A drive wheel's shaft is held by two upright plates, one at each side of the wheel. Design the plate; with four on a cart we need 240 a year.

From the axle's centre:
- The bracket's top plate, from which it hangs, has its underside 266 mm above.
- A round bearing housing with a 144.85 mm spigot, 34 mm long, sits on the axle's line. Its 200 mm flange bears on the plate's outer face.
- Four M10 bolts hold the housing, on a 172 mm circle at 0, 60, 120 and 180 degrees, counted from horizontal over the top.
- The wheel's side is 29 mm inside that outer face. The floor is 150 mm below.

The housing pushes up with as much as 18 kN, and fore and aft with up to 23 kN, as the gearbox's torque arm loads the shaft too. Wheel, shaft and housings must come out downward as one set. Once assembled, the bracket is too awkward to mill.

If the set must drop out, the plate can't surround the housing. I make it a saddle, a 145 mm half bore that opens downward. The load pushes up into the closed half, so the bolts don't carry the weight: 18 kN on 145 x 19 mm is only 7 MPa.

Fore-and-aft force needs support at the axle's level, so two horns, each 37.5 mm wide, run 40 mm below it. At the top weld, 23 kN x 266 mm makes 40 MPa. Chamfers of 8 mm at the horns' tips guide the housing in.

The plate is S355, 220 mm wide and 19.05 mm thick. That leaves 10 mm to the wheel and nearly two diameters of M10 thread. It is laser-cut with stock left in the saddle. Saddle and threads are machined before welding, while the plate still lies flat on the table. The 0.15 mm of play round the spigot eases the housing in.

The model, in CadQuery:

```python
"""Bracket cheek. Wheel, shaft and both housings drop out of the two cheeks as one set."""

import math
import cadquery as cq

PLATE_T = 9.53
HEAVY_T = 19.05
PAD_T = 25.4
DECK_TOP = 630
BEAM_H = 160
FRAME_TOP = DECK_TOP - PLATE_T
FRAME_LOW = FRAME_TOP - BEAM_H
WHEEL_D = 300
AXLE_Z = WHEEL_D / 2
HOUSING_D = 145
CAP_PCD = 172
HOUSING_BOLT_ANGLES = (0, 60, 120, 180)
CHEEK_W = 220
HORN_L = 40
HORN_LEAD = 8
BRACKET_TOP = FRAME_LOW - PAD_T
CHEEK_H = BRACKET_TOP - HEAVY_T - AXLE_Z


def ring(pcd, count, start=0):
    return [(pcd / 2 * math.cos(math.radians(start + 360 * k / count)), pcd / 2 * math.sin(math.radians(start + 360 * k / count))) for k in range(count)]


HOUSING_HOLES = [ring(CAP_PCD, 1, angle)[0] for angle in HOUSING_BOLT_ANGLES]


def cheek_outline(under=0):
    """A saddle that rests on the bearing housing and is open below; under is the stock left in it for the mill."""
    r = HOUSING_D / 2 - under
    lead = HORN_LEAD + under
    return (
        cq.Workplane("XY")
        .moveTo(r, 0)
        .threePointArc((0, r), (-r, 0))
        .lineTo(-r, -HORN_L + lead)
        .lineTo(-r - lead, -HORN_L)
        .lineTo(-CHEEK_W / 2, -HORN_L)
        .lineTo(-CHEEK_W / 2, CHEEK_H)
        .lineTo(CHEEK_W / 2, CHEEK_H)
        .lineTo(CHEEK_W / 2, -HORN_L)
        .lineTo(r + lead, -HORN_L)
        .lineTo(r, -HORN_L + lead)
        .close()
        .pushPoints(HOUSING_HOLES)
        .circle(10 / 2)
    )


outline = cheek_outline()
cheek = outline.extrude(HEAVY_T)

result = cheek
```
